- Four of these hold one deck of a service robot above another: 600 a year.
- Datum: upper face of the lower deck. The upper deck's underside is 278 mm above it, and all four must match so that the decks stay parallel.
- Positions: x = -62 and 145, y = ±188. Both decks are 4 mm thick with 6.6 mm holes there, for M6 × 16 screws.
- Worst load: a 100 N sideways push on the robot's head, 589 mm above the lower deck. Each post takes 25 N of shear and up to 78 N along its length.
- A compartment liner stands at y = ±162; the body's skin leaves y = ±200 free inside.
- Dry indoor use, hidden behind panels.

Length and squareness are all that the decks ask of this post, so it is a stock 20 × 20 slotted profile in 6063-T6, sawn to 278 mm. The profile's 5 mm core hole is ready to tap, and each end gets an M6 thread 16 mm deep. A turned pillar would need drilling as well.

With both ends clamped, the 25 N shear bends the post by 25 × 278 / 2 = 3,475 N mm at its ends. The 9 mm square core alone, less the M6 hole, has a section modulus of 107 mm³ and would see 32 MPa. The outer flanges add to that, so a larger profile would only take room.

At y = ±188 the post reaches from 178 to 198 mm, between liner and skin. The slots come with the stock and have no task here.

The model, in build123d:

```python
"""Upper post."""

from functools import cache
from build123d import *

PITCH = {3: 0.5, 4: 0.7, 5: 0.8, 6: 1.0}  # metric coarse threads
FAR = 400
DECK_T = 4
MID_DECK = 601
UPPER_DECK = 883
POST = 20  # slotted profile 20 x 20


def rounded(corners, plane=Plane.XY, grow=0):
    """A polygon of (u, v) or (u, v, radius) corners on a plane."""
    turn = sum(a[0] * b[1] - b[0] * a[1] for a, b in zip(corners, corners[1:] + corners[:1]))
    with BuildSketch(plane) as shape:
        Polygon(*[c[:2] for c in corners[:: 1 if turn > 0 else -1]], align=None)
        for c in corners:
            if len(c) > 2 and c[2]:
                fillet(shape.vertices().sort_by_distance(c[:2])[0], c[2])
        if grow:
            offset(amount=grow, kind=Kind.INTERSECTION)
    return shape.sketch


def rod(d, z, points=((0, 0),), plane=Plane.XY, mode=Mode.ADD):
    """Cylinders between two heights over a plane."""
    with Locations(*[plane.location * Pos(*p[:2], sum(z) / 2) for p in points]):
        Cylinder(d / 2, abs(z[1] - z[0]), mode=mode)


def holes(d, points=((0, 0),), z=(-FAR, FAR), plane=Plane.XY):
    rod(d, z, points, plane, Mode.SUBTRACT)


def tap_ends(d, length, depth, points=((0, 0),), ends=(0, 1)):
    """Blind tapped holes in the ends of a piece that stands on z = 0; the drill goes three pitches deeper."""
    for end in ends:
        mouth = Plane.XY.offset(length).rotated((180, 0, 0)) if end else Plane.XY
        holes(d, points, (0, depth), mouth)
        holes(d - PITCH[d], points, (0, depth + 3 * PITCH[d]), mouth)


def post_outline():
    h = POST / 2
    side = [(h, 1 - h), (h, -3), (h - 1.8, -3), (h - 1.8, -5.5), (h - 3.4, -5.5), (4.5, -3), (4.5, 3), (h - 3.4, 5.5), (h - 1.8, 5.5), (h - 1.8, 3), (h, 3), (h, h - 1)]
    return [(x * c - y * s, x * s + y * c) for c, s in ((1, 0), (0, 1), (-1, 0), (0, -1)) for x, y in side]


def slotted_post(length):
    with BuildPart() as post:
        extrude(rounded(post_outline()), length)
        holes(6 - PITCH[6], z=(0, length))
        tap_ends(6, length, 16)
    return post.part


@cache
def make_upper_post():
    return slotted_post(UPPER_DECK - DECK_T - MID_DECK)


result = make_upper_post()
```
